Two triangular side walls prop a machine column from the front. This part closes the slope between them and makes them one box.

- The side walls' inner faces are 410 mm apart.
- Their sloping edges run from the sole plate, 390 mm ahead of the column, up to a point on the column 520 mm above the sole.
- The outside should be flush with those edges, since people walk past it.
- Feet under the sole push up with 7.7 kN in all, at most 445 mm ahead of the column.
- All its joints can be reached only from outside.
- One per column, 120 a year.

The slope is the compressed flange of the prop. At the column the moment is 7,700 × 0.445 = 3.4 kNm over a depth of 520 mm, or 6.6 kN level. Along the 53° slope that is 11 kN. A flat S235 plate of 410 by 15 mm takes it at 1.8 MPa.

The plate lies between the side walls, so its face is flush with their edges.

The slope is 650 mm long, but the plate is only 619 mm. Its ends are cut square, and at that length just their inner edges touch the sole and the column. Each end leaves a vee toward the outside. The flange's 11 kN passes through these ends, so both vees must be filled with weld, one to the sole and one to the column. The plate is also welded to the side walls along its long edges, which the welder reaches from outside. Square edges, flush with the walls, would leave neither a groove nor a corner for the weld. So both outer long edges have a bevel of 6 mm at 45°, and the seams hold when they are ground flush. For all else laser cutting is enough.

The model, in FreeCAD:

```python
"""Buttress front, drawn lying flat: y runs up the slope from where the side walls' edges meet the sole, and z = 0 is the outer face."""

import FreeCAD as App
import Part
from FreeCAD import Vector
from math import atan2, hypot, tan

COLUMN_W = 440
COLUMN_WALL = 15
SOLE = (40, 60)
KNEES = (180, 580, 1075)
BUTTRESS = 390
BEVEL = 6

COLUMN_OUT = COLUMN_W / 2
BUTTRESS_SLOPE = atan2(KNEES[1] - SOLE[1], BUTTRESS)

length = hypot(BUTTRESS, KNEES[1] - SOLE[1])
x0, x1 = COLUMN_WALL - COLUMN_OUT, COLUMN_OUT - COLUMN_WALL
y0, y1 = COLUMN_WALL / tan(BUTTRESS_SLOPE), length - COLUMN_WALL * tan(BUTTRESS_SLOPE)
front = Part.makeBox(x1 - x0, y1 - y0, COLUMN_WALL, Vector(x0, y0, -COLUMN_WALL))

# grooves for the seams along the side walls
seams = [e for e in front.Edges if e.CenterOfMass.z > -0.01 and abs(e.CenterOfMass.x) > x1 - 0.01]
result = front.makeChamfer(BEVEL, seams)
Part.show(result)
```
